Please design the toothed pulley on the rover's driven wheel. It bolts to a hub and comes off alone.

Datum: the hub's flat face, on the wheel's axis; depths run away from the wheel.
- Belt: 5 mm pitch, round teeth, 9 mm wide. The ratio needs 64 teeth. The hub's own flange guides the belt on the wheel side.
- Hub: 30.4 mm centre bore, and two M6 threads on a 37 mm radius, at 95° and 275°.
- Three bolt ends with nuts stand up to 5 mm proud of the hub's face on a 23 mm radius, at 0°, 120° and 240°.
- A fixed 22 mm sleeve passes through the middle.
- A magnetic sensor looks at the outer face on a 21 mm radius and needs six 6 x 3 mm magnets, kept dry on that side.

Torque is 5.8 N·m, with 14 at the peak, in mud and spray. Annual need: one.

A belt's load is spread over many teeth, so plastic will do. At 14 N·m the pull is 14 / 0.051 = 275 N, shared by about 32 teeth on half the rim, or under 9 N each. I print it in ASA on its flange, with the teeth upright, so each layer draws the full tooth shape.

The toothed face is 11 mm wide for the 9 mm belt. The outer flange is 110 mm across and 2.4 mm thick. A 30 mm pilot, 3 mm long, centres the pulley in the hub, and two 6.6 mm holes take the bolts. Each bolt sees 14 / (2 × 0.037) = 190 N.

Three pockets of 10 mm, 5.6 mm deep, clear the hub's bolt ends. The 25 mm bore leaves 1.5 mm round the fixed sleeve. The magnets go in from the wheel side, through 6.3 mm holes that stop 1.2 mm short of the outer face. That skin keeps dirt off them, and they sit close to the sensor.

CAD program (FreeCAD, mm):

```python
"""Wheel pulley. The origin is the wheel's middle, on its axis; z runs away from the wheel, and the hub's flat face is at z = 28.5."""

import math
import FreeCAD as App
import Part
from FreeCAD import Vector

M6_HOLE = 6.6
FRAME_Z = 205
DIAGONAL, DIAGONAL_X = 25, 47  # slope of the frame tube that carries the drive pulley, and how far ahead of the wheel's axle its line starts, at height FRAME_Z
WHEEL_D = 165
AXLE_Z = WHEEL_D / 2
HUB_D = 30
RIM_BOLT_R = 23
RIM_BOLTS = 3
DUST_SLEEVE_D = 22
PITCH = 5
BELT_TEETH = 176
WHEEL_TEETH = 64
DRIVE_TEETH = 48
BELT_LAND = 0.57
GROOVE_W, GROOVE_DEPTH = 3.4, 2.3
FLANGE_T = 2.4
WHEEL_FLANGE_D = 110
WHEEL_PULLEY_Z = 28.5
WHEEL_FACE = 11
PULLEY_BOLT_R, MAGNET_R, MAGNETS, MAGNET_SKIN = 37, 21, 6, 1.2
Z = Vector(0, 0, 1)


def rising(angle):
    """Unit vector in the side view."""
    return Vector(math.cos(math.radians(angle)), 0, math.sin(math.radians(angle)))


def heading(angle):
    """Unit vector in the plan."""
    return Vector(math.cos(math.radians(angle)), math.sin(math.radians(angle)), 0)


UP_DIAGONAL = rising(DIAGONAL)
OFF_DIAGONAL = rising(DIAGONAL + 90)
WHEEL_PITCH_R, DRIVE_PITCH_R = (teeth * PITCH / (2 * math.pi) for teeth in (WHEEL_TEETH, DRIVE_TEETH))
FREE_BELT = PITCH * (BELT_TEETH - (WHEEL_TEETH + DRIVE_TEETH) / 2)
CENTRES = (FREE_BELT + math.sqrt(FREE_BELT**2 - 8 * (WHEEL_PITCH_R - DRIVE_PITCH_R) ** 2)) / 4
FOOT_FROM_AXLE = Vector(DIAGONAL_X, 0, FRAME_Z - AXLE_Z)
SLIDER_T = math.sqrt(CENTRES**2 - FOOT_FROM_AXLE.dot(OFF_DIAGONAL) ** 2) - FOOT_FROM_AXLE.dot(UP_DIAGONAL)
DRIVE = Vector(DIAGONAL_X, 0, FRAME_Z) + UP_DIAGONAL * SLIDER_T
BELT_SLOPE = math.degrees(math.atan2(DRIVE.z - AXLE_Z, DRIVE.x))
BELT_LEAN = math.asin((WHEEL_PITCH_R - DRIVE_PITCH_R) / CENTRES)
BELT_RUN = CENTRES * math.cos(BELT_LEAN)


def bore(place, d, depth, way=Z):
    """A flat-bottomed hole under a seat."""
    return Part.makeCylinder(d / 2, depth, place, -way)


def belt_point(s, h):
    """The point s along the belt from the top of the wheel pulley, h outside the pitch line."""
    r1, r2, a = WHEEL_PITCH_R, DRIVE_PITCH_R, BELT_LEAN
    wrap = r2 * (math.pi - 2 * a)
    if s < BELT_RUN:
        return (r1 + h) * math.sin(a) + s * math.cos(a), (r1 + h) * math.cos(a) - s * math.sin(a)
    if s < BELT_RUN + wrap:
        turn = math.pi / 2 - a - (s - BELT_RUN) / r2
        return CENTRES + (r2 + h) * math.cos(turn), (r2 + h) * math.sin(turn)
    if (s := s - BELT_RUN - wrap) < BELT_RUN:
        return CENTRES + (r2 + h) * math.sin(a) - s * math.cos(a), -(r2 + h) * math.cos(a) - s * math.sin(a)
    turn = a - math.pi / 2 - (s - BELT_RUN) / r1
    return (r1 + h) * math.cos(turn), (r1 + h) * math.sin(turn)


def toothed(z, teeth, centre, tooth):
    """A pulley's outline, with a groove under that tooth of the belt."""
    x, y = belt_point((tooth + 0.5) * PITCH, 0)
    outside = teeth * PITCH / (2 * math.pi) - BELT_LAND
    start = BELT_SLOPE + math.degrees(math.atan2(y, x - centre))
    half = GROOVE_W / 2
    rim = math.sqrt(outside**2 - half**2)
    root = outside - GROOVE_DEPTH + half  # centre of the groove's round bottom

    def point(k, along, across):
        angle = start + 360 * k / teeth
        return heading(angle) * along + heading(angle + 90) * across + Z * z

    edges = []
    for k in range(teeth):
        a, b = point(k, rim, -half), point(k, root, -half)
        c, d = point(k, root, half), point(k, rim, half)
        edges += [
            Part.LineSegment(a, b).toShape(),
            Part.Arc(b, point(k, outside - GROOVE_DEPTH, 0), c).toShape(),
            Part.LineSegment(c, d).toShape(),
            Part.Arc(d, point(k + 0.5, outside, 0), point((k + 1) % teeth, rim, -half)).toShape(),
        ]
    return Part.Face(Part.Wire(edges))


def ring_of(radius, count, z, start=0):
    """Seats on a bolt circle."""
    return [heading(start + 360 * k / count) * radius + Z * z for k in range(count)]


PULLEY_FACE_Z = WHEEL_PULLEY_Z + WHEEL_FACE + FLANGE_T
PULLEY_BOLTS = ring_of(PULLEY_BOLT_R, 2, PULLEY_FACE_Z, 95)

pulley = toothed(WHEEL_PULLEY_Z, WHEEL_TEETH, 0, BELT_TEETH - 1).extrude(Z * WHEEL_FACE)
flange = Part.makeCylinder(WHEEL_FLANGE_D / 2, FLANGE_T, Vector(0, 0, PULLEY_FACE_Z - FLANGE_T))
pilot = Part.makeCylinder(HUB_D / 2, 3, Vector(0, 0, WHEEL_PULLEY_Z - 3))  # pilot in the hub
pulley = pulley.fuse(flange).fuse(pilot).removeSplitter()

holes = [bore(Vector(0, 0, PULLEY_FACE_Z), DUST_SLEEVE_D + 3, PULLEY_FACE_Z)]
for place in PULLEY_BOLTS:
    holes.append(bore(place, M6_HOLE, WHEEL_FACE + FLANGE_T))
for place in ring_of(RIM_BOLT_R, RIM_BOLTS, WHEEL_PULLEY_Z):  # room for the hub's nuts
    holes.append(bore(place, 10, 5.6, -Z))
for place in ring_of(MAGNET_R, MAGNETS, WHEEL_PULLEY_Z, 30):
    holes.append(bore(place, 6.3, WHEEL_FACE + FLANGE_T - MAGNET_SKIN, -Z))

result = pulley.cut(holes).removeSplitter()
Part.show(result)
```
